Datum: the shaft's axis, with z = 0 at the underside of a boat's hull and z up.

- Carries a servo's turn through the hull to sliding latches outside, which release bait.
- Servo above: a 15-tooth spline, 4.9 over its tips, starts at z 6. Peak torque 0.4 N m if a latch jams.
- Hull: a recess 13.6 across and 2.2 deep from below, then an O-ring for an 8 mm shaft between z 2.6 and 4.5, then a bore of 8.2.
- Latches below: lugs from z -0.2 down to a floor at z -3.7. At rest the face to be pushed is 1.9 in front of the axis. Each must be pushed back by 7.7 in a turn of 150°, one latch for each direction.
- Fresh water below, dry electronics above.
- 8,000 a year.

To push a lug 7.7 mm, a pin of radius 1.9 on a 4.5 mm arm gives 4.5 x cos 30° + 1.9 + 1.9 = 7.7. The pin ends 0.5 above the latch's floor.

If a latch jams at the end of its travel, the pin is only 4.5 x sin 30° = 2.25 mm to the side of the axis, and the servo pushes with 0.4/0.00225 = 178 N. The pin meets the lug from z -0.2 to its own end at z -3.2, and the middle of that contact is 1.8 mm from the disc, so the 3.8 mm pin sees 320/5.4 = 59 MPa, close to what acetal bears. A jam at full torque is therefore to be tested.

Disc, shaft, pin and spline socket are one moulding, drawn along the shaft, so that no parting line crosses the O-ring's track. A core from below hollows the shaft to even out its walls, and stops 1.8 mm short of the spline socket, which keeps water out. The disc has a flat 0.6 deep for the gate, so its vestige can't rub in the recess.

The model, in OpenSCAD:

```openscad
// Crank.

$fn = 96;

GATE_SUNK = 0.6;  // a gate lies so far under a face that fits or runs, and its vestige touches nothing
CRANK_R = 4.5;
CRANK_PIN = 3.8;
CRANK_SHAFT = 8;
CRANK_DISC = 13.2;
SPLINE_D = 4.9;
SPLINE_TEETH = 15;
SPLINE_Z = 6;
LATCH_Z = -3.7;
eps = 0.01;

// The servo's 15-tooth spline.
module spline_section(play) {
    tip = SPLINE_D / 2 + play;
    root = tip - 0.3;
    step = 180 / SPLINE_TEETH;
    polygon([
        for (k = [0 : 2 * SPLINE_TEETH - 1])
            (k % 2 == 0 ? tip : root) * [cos(k * step), sin(k * step)]
    ]);
}

r = CRANK_SHAFT / 2;
top = SPLINE_Z + 3;

module crank() {
    difference() {
        union() {
            rotate_extrude()
                polygon([
                    [1.7, 0.1], [CRANK_DISC / 2, 0.1], [CRANK_DISC / 2, 2], [r, 2],
                    [r, top - 0.5], [r - 0.3, top], [0, top], [0, 4.2], [1.6, 4.2]
                ]);
            translate([0, -CRANK_R, LATCH_Z + 0.5])
                cylinder(d = CRANK_PIN, h = 1 - (LATCH_Z + 0.5));
        }
        // a flat for the gate
        translate([-r, CRANK_DISC / 2 - GATE_SUNK, 0])
            cube([2 * r, CRANK_DISC / 2 + GATE_SUNK, top]);
        translate([0, 0, SPLINE_Z])
            linear_extrude(3 + eps)
                spline_section(-0.02);
    }
}

crank();
```
